The turning core of a geared wheel motor, on a fixed 20 mm axle. It joins rotor, brake and pinion. Distances run outboard from the inboard face of its bearings.

- 0 to 14: two sealed ball bearings, 20 × 32 × 7, side by side.
- 6 to 10: the brake disc, with a 38.1 mm square hole, corners of 4 mm radius. The hub is pushed into it from outboard. The brake's body has a 50 mm bore up to the disc and a 56 mm one outboard of it, and ends at 12.
- 17: the rotor cup's inner face. The cup has a 38 mm pilot hole, is 4 mm thick there, and is held by three M4 screws on a 54 mm circle.
- 26 to 33: a lip seal for a 36 mm shaft, with gear grease outboard of it.
- 23 to 35: the pinion's shank, 27.07 mm, pressed in.
- Torque: 9.4 Nm, 19 at peak; the brake holds 12.
- 360 a year.

Everything here must run true to one axis, so I turn the hub from a single piece of 42CrMo4, 35 mm long, and bore it from both ends. The bearing seat is 31.99 mm, and the pinion's seat 27 mm, which gives 0.07 mm of press.

The brake acts on a square milled 12 mm long, 38 mm across its flats, with its corners left on a 48 mm round. Each flat is 29 mm wide, so 12 Nm presses the 4 mm disc with only about 10 MPa. Over the bearings 3 mm of wall remain. The inboard end tapers from 48 to 36 mm over 5 mm: this nose finds the loose disc, centres it and leads the square in.

A 64 × 4 mm flange takes the cup on a 37.97 mm pilot, with three tapped M4 holes. Beyond it the outside steps down to a 36 mm land for the seal. Its end is tapered to 34 mm, so the lip rides up without being cut.

The part in CadQuery (millimetres):

```python
"""Rotor hub. Goes on before the cup, with the brake released: its nose centres the disc, in sight, and leads the square in. Its two sealed bearings close the way along the axle.
z runs outboard; the bearings' inboard face, from which the brief measures, is at z = -13."""

import cadquery as cq

SLIP = 0.03
TIGHT = 0.01
CUP_Z = (4, 7)
CUP_BOSS = 8
ROTOR_Z, ROTOR_HUB, ROTOR_FLANGE, ROTOR_PILOT, ROTOR_PCD = -13, 48, 64, 38, 54
ROTOR_SQUARE, ROTOR_NOSE = 38, 5  # four flats 29 wide take the brake's 12 Nm at 10 MPa
GEAR_SEAL = (36, 47, 7)
SUN_SHANK = 27
SUN_SEAT = (10, 22)
BRAKE_END = -1
BEARINGS = {"6000": (10, 26, 8), "6002": (15, 32, 9), "6005": (25, 47, 12), "6804": (20, 32, 7), "32005": (25, 47, 15)}


def half_section(*corners):
    """Half section of a turned piece about z. A corner is (diameter, z), or (diameter, z, chamfer)."""
    points = [cq.Vector(d / 2, z) for d, z, *_ in corners]
    outline = []
    for k, (point, corner) in enumerate(zip(points, corners)):
        if len(corner) == 2:
            outline.append(point)
        else:
            outline += [point + (other - point).normalized() * corner[2] for other in (points[k - 1], points[(k + 1) % len(points)])]
    return cq.Workplane("XZ").polyline(outline).close()


def housing(bearing, tight=2 * TIGHT):
    """Bore and depth of the seat that a bearing is pressed into; aluminium, which grows when warm, is cut tighter."""
    return BEARINGS[bearing][1] - tight, BEARINGS[bearing][2]


outer, width = housing("6804", TIGHT)
seat, pilot, land = ROTOR_Z + 2 * width, ROTOR_PILOT - SLIP, GEAR_SEAL[0]
hub = half_section(
    (outer, ROTOR_Z, 0.5), (ROTOR_SQUARE - 2, ROTOR_Z), (ROTOR_HUB, ROTOR_Z + ROTOR_NOSE), (ROTOR_HUB, 0), (ROTOR_FLANGE, 0, 0.5),
    (ROTOR_FLANGE, CUP_Z[0], 0.5), (pilot, CUP_Z[0]), (pilot, CUP_BOSS), (land, CUP_BOSS + 1), (land, SUN_SEAT[1] - 2), (land - 2, SUN_SEAT[1]),
    (SUN_SHANK, SUN_SEAT[1], 0.5), (SUN_SHANK, SUN_SEAT[0]), (24, SUN_SEAT[0]), (24, seat + 0.5), (28, seat + 0.5), (28, seat), (outer, seat),
).revolve(360, (0, 0), (0, 1))

# a square drives the brake disc
around_square = (
    cq.Workplane("XY", origin=(0, 0, ROTOR_Z))
    .circle(ROTOR_FLANGE / 2)
    .rect(ROTOR_SQUARE, ROTOR_SQUARE)
    .extrude(BRAKE_END - ROTOR_Z)
)
hub = hub.cut(around_square)

hub = (
    hub.copyWorkplane(cq.Workplane("XY", origin=(0, 0, CUP_Z[0])))
    .polarArray(ROTOR_PCD / 2, 0, 360, 3)
    .hole(4)  # M4
)

result = hub
```
